- Job: line up a servo motor's pinion with the three gears of a robot's shoulder reducer, and keep the reducer's grease away from the motor.
- All depths run from the motor's mounting face.
- Motor spigot: 114.3 mm across, 3.2 long. An O-ring in the motor's face seals at about 119 mm diameter.
- Reducer mouth: 60 mm bore, from 65 to 76 mm deep.
- Pinion: 50 mm ground journal to a depth of 85, running at up to 3,000 rpm. A 50 × 72 × 8 lip seal runs on it.
- The casting between them is open to 127 mm diameter down to 10 mm, 84 down to 21, and 62 beyond. Its bores are only true to 0.15 mm.
- The pinion may sit 0.05 mm off centre at most.
- 60 needed yearly.

Since the casting can't hold 0.05 mm, it shouldn't centre anything. One turned piece of C45 bridges motor and reducer instead and floats in the casting.

Its nose is 59.97 mm and enters the reducer's mouth by 10 mm. At the other end a 114.33 mm recess, 3.8 from rim to floor, takes the motor's spigot. With 0.03 mm of play on each diameter, play puts the pinion at most 0.03 off centre. That leaves 0.02 for any error between recess and nose, which ordinary chuck jaws can't promise. So the recess is bored with the nose held in soft jaws, bored in place to fit it, once a dial shows the nose running within 0.02. That is 0.01 off centre, and 0.04 in all.

The 126 mm head is 9.8 thick. It rests on the casting's first floor, 10 mm under the motor's face, and also gives the motor's O-ring its seat. If it were to fill that 10 mm depth exactly, a head a few hundredths too thick would hold the motor off the casting. So its motor end is set back by 0.2; the O-ring, 3 mm in a groove 2.3 deep, is still squeezed by 0.5. The 82 mm neck stops 1 mm short of the next floor.

A 72 mm bore holds the lip seal. Beyond it a 53 mm bore clears the journal by 1.5. A groove near the tip takes a 2 mm O-ring and leaves a 2 mm wall.

The part in FreeCAD (millimetres):

```python
"""Shoulder sleeve."""

import FreeCAD as App
import Part
from FreeCAD import Vector

BREAK = 0.4  # chamfer on turned edges
SLIP = 0.03
END_PLAY = 0.2  # between the head and the motor's face, so that a thick head can't hold the motor off the casting

MOTOR_PILOT = 114.3
CARRIER_Y = 65
CARRIER_MOUTH = 60
SLEEVE_HEAD, SLEEVE_NECK = (126, 10), (82, 20)  # diameter, and how far from the motor's face
SEAL = (50, 72, 8)
O_RINGS = {"sleeve": (57, 2)}
SMALL_GROOVE = 2.8
A2_SEAT = 0


def ring(inner, outer, start, end):
    base = Vector(0, 0, start)
    return Part.makeCylinder(outer / 2, end - start, base).cut(Part.makeCylinder(inner / 2, end - start, base))


def steps(start, diameters, inward):
    """(r, z) along one skin of a turned piece. inward is 1 on the outside, -1 in a bore."""
    out, z = [], start
    for k, (d, end) in enumerate(diameters):
        r = d / 2
        before = diameters[k - 1][0] if k else None
        after = diameters[k + 1][0] if k + 1 < len(diameters) else None
        if before is None or inward * (d - before) > 0:
            out += [(r - inward * BREAK, z), (r, z + BREAK)]
        else:
            out.append((r, z))
        if after is None or inward * (d - after) > 0:
            out += [(r, end - BREAK), (r - inward * BREAK, end)]
        else:
            out.append((r, end))
        z = end
    return out


def turn(start, outside, inside):
    """Revolves a turned piece; its steps are (diameter, up to z)."""
    profile = steps(start, outside, 1) + steps(start, inside, -1)[::-1]
    points = [Vector(r, 0, z) for r, z in profile]
    face = Part.Face(Part.makePolygon(points + points[:1]))
    return face.revolve(Vector(0, 0, 0), Vector(0, 0, 1), 360)


def motor_sleeve(seat):
    """It stands in the mouth of the reducer's carrier and takes the motor's spigot, so one turned piece centres the pinion in its three gears."""
    end = CARRIER_Y - seat + 10
    shape = turn(
        END_PLAY,
        [SLEEVE_HEAD, SLEEVE_NECK, (CARRIER_MOUTH - SLIP, end)],
        [(MOTOR_PILOT + SLIP, 4), (SEAL[1], 16), (SEAL[0] + 3, end)],
    )
    d, start = O_RINGS["sleeve"][0], end - 6.5
    seal_groove = ring(d, d + 20, start, start + SMALL_GROOVE)
    return shape.cut(seal_groove)


result = motor_sleeve(A2_SEAT)
Part.show(result)
```
